At each end of a battery's series chain, the current of four cells, 5 A each, gathers into one lead, and this part backs the 0.2 mm nickel plate that joins them. In mm from the lowest cell's axis (along/up), the axes lie at 0/0, 11.5/19.9, 0/39.8 and 11.5/59.8, and the next plate starts 13.5 along the row from each; welding electrodes must still reach the nickel over the middle of each cell (a 10 mm button at the chain's plus end, the can's flat bottom at its minus end), and holder lips, 9 across and 1.2 high, stand 11.5 to either side of each axis and 6.6 below it, with a fibre sheet resting on them. A 2.5 mm² lead and a 0.13 mm² sense wire are soldered on at height 74, 3.2 to either side of the top cell's axis, in opposite order at the two ends of the chain; 40,000 a year, for a dry case.

Twenty amps through a 12 mm wide tag of 0.2 mm nickel would be 20 / 2.4 = 8.3 A/mm², in a metal that conducts far worse than copper. A 1 mm copper bar on top brings the tag to 20 / 12 = 1.7 A/mm². The narrowest place is beside the top cell's window, where 15 A pass through 5.7 mm², or 2.6 A/mm².

With the nickel, 1 mm of copper comes level with the 1.2 mm lips, so the fibre sheet lies flat.

The bar is stamped from strip. An 11 mm window over each cell lets the electrodes reach the nickel, and 9.6 mm holes clear the lips. Along the row, the edge lies 9.5 mm from the axes and 4 mm short of the next plate; square across the slanting edges, the gap is 4 × sin 60° = 3.5 mm.

Two equal 2.4 mm eyes in the tag take the lead and the sense wire in either order, so one bar serves both ends. A 5 µm tin coat keeps the copper easy to solder.

The part in CadQuery (millimetres):

```python
"""Bus bar. Copper on the end plate, which is welded to the cells through its windows."""

import math
import cadquery as cq

SERIES, PARALLEL, PITCH = 10, 4, 23
ROW = PITCH * math.sin(math.radians(60))
CELLS = [(PITCH * (c + r % 2 / 2), ROW * r) for c in range(SERIES) for r in range(PARALLEL)]
LIPS = [(PITCH * (c + r % 2 / 2 - 0.5), ROW * (r - 1 / 3)) for c in range(SERIES + 1) for r in range(PARALLEL)]
PLATE_RIM = 9.5
LIP_HOLE = 9.6
TAG_H = 17
BUS_T, BUS_WINDOW = 1, 11
TOP_ROW = (PARALLEL - 1) * ROW
WIRE_HOLE, EYE_OFF, EYE_V = 2.4, 3.2, TOP_ROW + TAG_H - 2.7
TAG_EYES = [(PITCH / 2 + s * EYE_OFF, EYE_V) for s in (-1, 1)]  # in an end tag: one for the main lead, one for the sense wire


def plate_corners(groups, tag):
    """A zigzag band over that many groups of four cells, with a solder tag of that width on top."""
    rows = [(0, -PLATE_RIM), *CELLS[:PARALLEL], (PITCH / 2, TOP_ROW + PLATE_RIM)]
    middle, foot, top = groups * PITCH / 2, TOP_ROW + PLATE_RIM, TOP_ROW + TAG_H
    right = [(u + (groups - 1) * PITCH + PLATE_RIM, v, 2) for u, v in rows]
    left = [(u - PLATE_RIM, v, 2) for u, v in rows[::-1]]
    return [*right, (middle + tag / 2, foot, 1), (middle + tag / 2, top, 1), (middle - tag / 2, top, 1), (middle - tag / 2, foot, 1), *left]


END_PLATE = plate_corners(1, 12)

plate = cq.Workplane("XY").polyline([c[:2] for c in END_PLATE]).close().extrude(BUS_T)
for u, v, radius in END_PLATE:
    plate = plate.edges(cq.selectors.NearestToPointSelector((u, v, BUS_T / 2))).fillet(radius)

holes = (
    cq.Workplane("XY")
    .pushPoints(LIPS)
    .circle(LIP_HOLE / 2)
    .pushPoints(CELLS[:PARALLEL])
    .circle(BUS_WINDOW / 2)
    .pushPoints(TAG_EYES)
    .circle(WIRE_HOLE / 2)
    .extrude(BUS_T)
)

result = plate.cut(holes)
```
